Your part carries the magnet ring of a flat motor on its shaft. The motor gives 2.1 N m at peak and runs at 3000 rpm, with an air gap of 0.6 mm, so it has to run true.

All heights are from the shaft's shoulder, up toward the shaft's end.

- Shaft: stainless 303, 10.04 mm seat from 0 to +6.4, where it ends. It is hollow there, with a 6 mm bore.
- Magnet ring: bore 40, 14 long, to sit from −9.1 to +4.9, bonded.
- Fixed bearing boss: 27 across, reaching up to −1.1 inside the magnet ring.
- Encoder magnet ring: 28 bore, 36 outside, base at +6.4. Sensors read its field, so nothing magnetic beside it.
- Fixed end cap around it: bore 44, from +8.9 up.
- A still magnet cup, 10 across, stands on the axis above the shaft's end.

Four a machine, 160 a year.

The bearing boss reaches up into the magnet ring, so the hub is a bell: a 2.5 mm wall with a 35 mm bore runs down round the boss, and a 6.4 mm web sits on the shaft.

It is pressed on, 10.00 on 10.04 mm. Peak torque is 2.1 / 0.005 = 420 N at the seat. The bore's lead-ins leave 5.6 mm of grip. Over 10 × π × 5.6 = 176 mm² and at friction 0.1 that asks 24 MPa. On the hollow shaft this interference would give about 130 MPa, but soft 303, with a yield of 240 MPa, starts to give at the bore from 240 × (1 − 0.6²) / 2 = 77 MPa. So the fit as drawn overstrains the shaft, and the hub's bore must open from 10.00 to 10.02 mm; the model still has 10.00. Half the interference gives half the pressure, about 65 MPa: the shaft stays elastic, and 65 / 24 is still 2.7 times what the torque asks. Gauge the shaft's bore after the first pressing.

Magnet seat and bore are turned in one chucking, which keeps the air gap even. A 43 mm collar stops the magnet ring at its height. Above it a 27.95 mm lip, 2 mm high, centres the encoder ring; its 22 mm bore stays clear of the magnet cup. 7075 is light and doesn't disturb the encoder's field.

The model, in build123d:

```python
"""Rotor hub. z runs up the shaft, whose shoulder, the brief's zero, lies at z = 56.6."""

import math
from build123d import *

MOTOR_BORE = 40
ROTOR_L = 14
ROTOR_Z = 47.5
ROTOR_SEAT, ROTOR_SEAT_Z, SHAFT_TOP = 10, 56.6, 63
ENCODER_RING = (28, 36, 4)  # bore, outside, height
ROTOR_HUB = (ROTOR_Z, [(MOTOR_BORE - 0.03, ROTOR_Z + ROTOR_L), (43, SHAFT_TOP), (ENCODER_RING[0] - 0.05, SHAFT_TOP + 2)],
             [(35, ROTOR_SEAT_Z), (ROTOR_SEAT, SHAFT_TOP), (22, SHAFT_TOP + 2)])
EDGE = 0.4  # lead-in on turned edges


def contour(low, steps, outside):
    """(r, z) along a stepped round face, with a lead-in on each edge that stands out."""
    way = 1 if outside else -1
    points = []
    for k, (d, top) in enumerate(steps):
        bottom = steps[k - 1][1] if k else low
        first = k == 0 or way * (d - steps[k - 1][0]) > 0
        last = k == len(steps) - 1 or way * (d - steps[k + 1][0]) > 0
        edge = min(EDGE, (top - bottom) / 4)
        rise = way * (d - steps[k - 1][0]) / 2 if k and first else math.inf
        if rise < 1.5 * EDGE:  # so low a step is all lead-in
            points.append((d / 2, bottom + rise))
        else:
            points += [(d / 2 - way * edge, bottom), (d / 2, bottom + edge)] if first else [(d / 2, bottom)]
        points += [(d / 2, top - edge), (d / 2 - way * edge, top)] if last else [(d / 2, top)]
    return points


def section(points):
    with BuildSketch(Plane.XZ) as sketch:
        with BuildLine():
            Polyline(*points, close=True)
        make_face()
    return sketch.sketch


def half_section(turned):
    low, outside, inside = turned
    back = contour(low, inside, False) if inside else [(0, low), (0, outside[-1][1])]
    return section(contour(low, outside, True) + back[::-1])


with BuildPart() as hub:
    revolve(half_section(ROTOR_HUB), Axis.Z)

result = hub.part
```
